Rollers carry the rim of a robot's turning deck. Four of them stand on shelves that reach out sideways from the frame, and each shelf needs a support underneath.

Take as datum the corner where the shelf's underside meets the frame's outer face.
- The roller presses down with up to 2.3 kN, 143 mm out from that face.
- The face runs 136 mm down from the shelf to a horizontal plate that has its own weld seams. Its top 63.5 mm is a rail, the rest a post 63.5 mm wide.
- Shelf and post are welded steel.
- Four a year; dry hall.

A triangular web under the shelf turns the roller's load into a push on the post. I cut it flat from 9.53 mm S235 by laser and weld it along both edges.

It reaches 173 mm out, so it passes 30 mm beyond the roller's centre. Down the face it runs 124.5 mm, which leaves 12 mm above the plate for the seam there. The sloping edge follows the bending moment, which falls toward the roller. The highest stress, about 90 mm out, is near 15 MPa without counting the shelf.

Both tips are cut blunt, 15 mm wide, because a sharp point would burn away in the weld. The piece is small enough to tumble, which takes the burrs off all its edges at once.

CAD program (FreeCAD, mm):

```python
"""Shelf rib."""

import math

import FreeCAD as App
import Part
from FreeCAD import Vector

PLATE_Z = 672
PLATE_T = 12.7
RIB_T = 9.53
PLATE_TOP = PLATE_Z + PLATE_T
BEAM_H = 101.6
SIDE_OUT = 565
PEDESTAL_H = 60.325
ROLLER_Z = PLATE_Z + BEAM_H + PEDESTAL_H  # top of pedestals and shelves
RAIL_TOP = ROLLER_Z - PLATE_T
ROLLER_R = 875
SHELF_SKEW = 36
SHELF_N = ROLLER_R * math.cos(math.radians(SHELF_SKEW))


reach, drop = SHELF_N - SIDE_OUT + 30, RAIL_TOP - PLATE_TOP - 12
points = [(0, 0), (0, -drop), (15, -drop), (reach, -15), (reach, 0)]
outline = Part.makePolygon([Vector(x, y, 0) for x, y in points + points[:1]])
rib = Part.Face(outline).extrude(Vector(0, 0, RIB_T))

result = rib
Part.show(result)
```
